Under the middle of a racing quadcopter, a flat part closes the clamp on the roots of its four arms. That part is yours.

From the frame's centre, M3 bolts come down at (±14.2, ±15), each with a lock nut 5.5 mm across flats below. M2.5 screws with 4.7 mm heads go up at (±19.5, ±7.5). These eight screws also fix the arms' direction, so play must be small. Board screws with 3.5 mm heads sit above your part at (±10, ±10), (±18.03, 0) and (0, ±18.03), and must go in and out with it in place.

At full thrust the four roots press down near the centre with 63 N in all; one arm hit in a crash presses with about 160 N. It works outdoors, in wet grass, and every gram counts. Quantity: 2,000 a year.

The clamp needs a light, stiff plate that doesn't rust, so it is routed from 2 mm carbon sheet. The worst load, 160 N in the middle of the 30 mm between the bolt rows, gives 160 x 30 / 4 / 20 = 60 MPa across the 30 mm wide middle. The sheet bears 600.

The outline follows the screws: lobes of 4.3 mm radius carry the nuts, and ears of 3.5 mm the screw heads. Between them it draws in. A hollow of 3 mm radius at each end clears the board screws at (±18.03, 0), and straight edges at y = ±16 pass those at (0, ±18.03) by 0.28 mm. The four inner board screws get 3.8 mm access holes.

Clamp holes are 3.1 and 2.6 mm, for little play. The edges are left square, so one set-up cuts everything.

The model, in build123d:

```python
"""Brace."""

import math
from build123d import *

PLATE_T = 2
ROOT_HOLE, M3_HOLE = 2.6, 3.1  # close on the root screw and the arm bolt, which keep each arm from swinging
BOLT = (14.2, 15)
MID_POST = (19.5, 7.5)
STACK = 20
WHOOP = 25.5
WHOOP_R = WHOOP / math.sqrt(2)
BOLT_LOBE_R = 4.3
WHOOP_ROOM_R = 3
BRACE_HALF, BRACE_WAIST_X, BRACE_WAIST_R = 16, 5.5, 8
BRACE_EAR_R = 3.5  # the ears at the root screws
ACCESS_D = 3.8


def quadrants(x, y):
    return [(x, y), (-x, y), (-x, -y), (x, -y)]


STACK_HOLES = quadrants(STACK / 2, STACK / 2)


def outline(rounds):
    """A sketch bounded by rounds (x, y, radius), anticlockwise, and their common tangents; a negative radius is hollow."""
    spans = []
    for (xa, ya, ra), (xb, yb, rb) in zip(rounds, rounds[1:] + rounds[:1]):
        run = Vector(xb - xa, yb - ya)
        out = run.normalized().rotate(Axis.Z, -math.degrees(math.acos((ra - rb) / run.length)))
        spans.append((Vector(xa, ya) + out * ra, Vector(xb, yb) + out * rb))
    with BuildSketch() as sketch:
        with BuildLine():
            for (start, end), (following, _) in zip(spans, spans[1:] + spans[:1]):
                Line(start, end)
                TangentArc(end, following, tangent=end - start)
        make_face()
    return sketch.sketch


def both_sides(half):
    """The rounds of an outline that is symmetric about x, from those of its +y half."""
    return half + [(x, -y, r) for x, y, r in reversed(half) if y]


def both_ends(quarter):
    """The rounds of a half that is symmetric about y, from those of its +x quarter."""
    return quarter + [(-x, y, r) for x, y, r in reversed(quarter) if x]


quarter = [(WHOOP_R, 0, -WHOOP_ROOM_R), (*MID_POST, BRACE_EAR_R), (*BOLT, BOLT_LOBE_R), (BRACE_WAIST_X, BRACE_HALF + BRACE_WAIST_R, -BRACE_WAIST_R)]
with BuildPart() as brace:
    extrude(outline(both_sides(both_ends(quarter))), PLATE_T)
    with Locations(quadrants(*BOLT)):
        Hole(M3_HOLE / 2)
    with Locations(STACK_HOLES):  # the board screws go in and out with the brace in place
        Hole(ACCESS_D / 2)
    with Locations(quadrants(*MID_POST)):
        Hole(ROOT_HOLE / 2)

result = brace.part
```
